A robot backs over a charging dock, and two sprung contacts under its tail slide onto the dock's plates. Design one contact. Datum: the axis of its guide sleeve; y points to the robot's rear, from where the plates arrive.

- Plates: nominally 31 mm above the floor, at the same height for both contacts. The contact's face hangs 25 mm above the floor when free, and must give way up to 37 mm. Current 20 A at 58 V.
- Plastic holder: a pocket 36.8 mm across and 44.8 mm long, with corners of radius 6.4 mm, centred at y 8, 17 mm deep, open downward. The contact moves 12 mm in it, and must still stand out a little when fully pushed in.
- Brass sleeve: 9 mm outside, bored for M5. It guides the contact and carries the current, so it must be clamped metal to metal.
- Spring: 14 mm outside, round the sleeve, pressing with 15 to 30 N.
- Thousands of dockings; dry halls with dust. 200 a year.

Copper carries 20 A with little heat at the sliding face, and at 200 a year it is simplest to mill the part from plate.

The block is 36 x 44 x 18 mm, with 0.4 mm of play all round in its pocket. Its 18 mm height leaves 1 mm standing out when it is pushed right in, and 13 mm when free. The rear is cut to a 30° ramp exactly 13 mm high, so a plate at any height in the range meets the slope and never a blunt end. With a friction of 0.2, the strongest spring force of 30 N resists with about 26 N. In front of the ramp, 21 mm of flat face is left for the plate.

In the back, a seat 15 mm across and 8 mm deep takes sleeve and spring. The M5 screw is countersunk flush with the face, so the plate slides over it, and it pulls the copper straight against the sleeve.

The model, in build123d:

```python
"""Charging contact, drawn upside down: z points to the floor. Its back is z = 0, with the seat of spring and sleeve; the ramp lies toward +y, and is as high as the free contact stands out of its holder."""

import math
from build123d import *

CONTACT = (36, 44, 18)
CONTACT_R = 6
CONTACT_OFFSET = 8
CONTACT_TRAVEL, CONTACT_PROUD, CONTACT_RAMP = 12, 1, 30  # a contact's face gives from 25 to 37 above the floor, for a dock at 31; its rear is ramped
CONTACT_SPRING_D = 14
CONTACT_SEAT = 8
ON_BASE = (Align.CENTER, Align.CENTER, Align.MIN)
CLEAR = {3: 3.4, 4: 4.5, 5: 5.5, 6: 6.6, 8: 9, 10: 11}  # clearance holes
SUNK_HEAD = 2.24  # ISO 10642: head over thread diameter


def tan(degrees):
    return math.tan(math.radians(degrees))


def outline(corners):
    """A face through corners (x, y) or (x, y, radius)."""
    points, arcs = [Vector(c[0], c[1]) for c in corners], []
    for k, corner in enumerate(corners):
        here, radius = points[k], corner[2] if len(corner) > 2 else 0
        a, b = (points[k - 1] - here).normalized(), (points[(k + 1) % len(points)] - here).normalized()
        half = math.radians(a.get_angle(b)) / 2
        arcs.append([here + a * radius / math.tan(half), here + (a + b).normalized() * radius * (1 / math.sin(half) - 1), here + b * radius / math.tan(half)] if radius else [here])
    edges = []
    for arc, following in zip(arcs, arcs[1:] + arcs[:1]):
        if len(arc) == 3:
            edges.append(Edge.make_three_point_arc(*arc))
        if (arc[-1] - following[0]).length > 1e-6:
            edges.append(Edge.make_line(arc[-1], following[0]))
    face = Face(Wire(edges))
    return face if face.normal_at().Z > 0 else -face


SPRING_BORE = CONTACT_SPRING_D + 1
RAMP_H = CONTACT_TRAVEL + CONTACT_PROUD

end, face = CONTACT_OFFSET + CONTACT[1] / 2, CONTACT[2]
with BuildPart() as contact:
    with BuildSketch():
        with Locations((0, CONTACT_OFFSET)):
            RectangleRounded(*CONTACT[:2], CONTACT_R)
    extrude(amount=face)
    with BuildSketch(Plane.YZ):
        add(outline([(end, face - RAMP_H), (end, face), (end - RAMP_H / tan(CONTACT_RAMP), face)]))
    extrude(amount=CONTACT[0], both=True, mode=Mode.SUBTRACT)
    with Locations((0, 0, face)):
        CounterSinkHole(CLEAR[5] / 2, SUNK_HEAD * 5 / 2, counter_sink_angle=90)
    Cylinder(SPRING_BORE / 2, CONTACT_SEAT, align=ON_BASE, mode=Mode.SUBTRACT)

result = contact.part
```
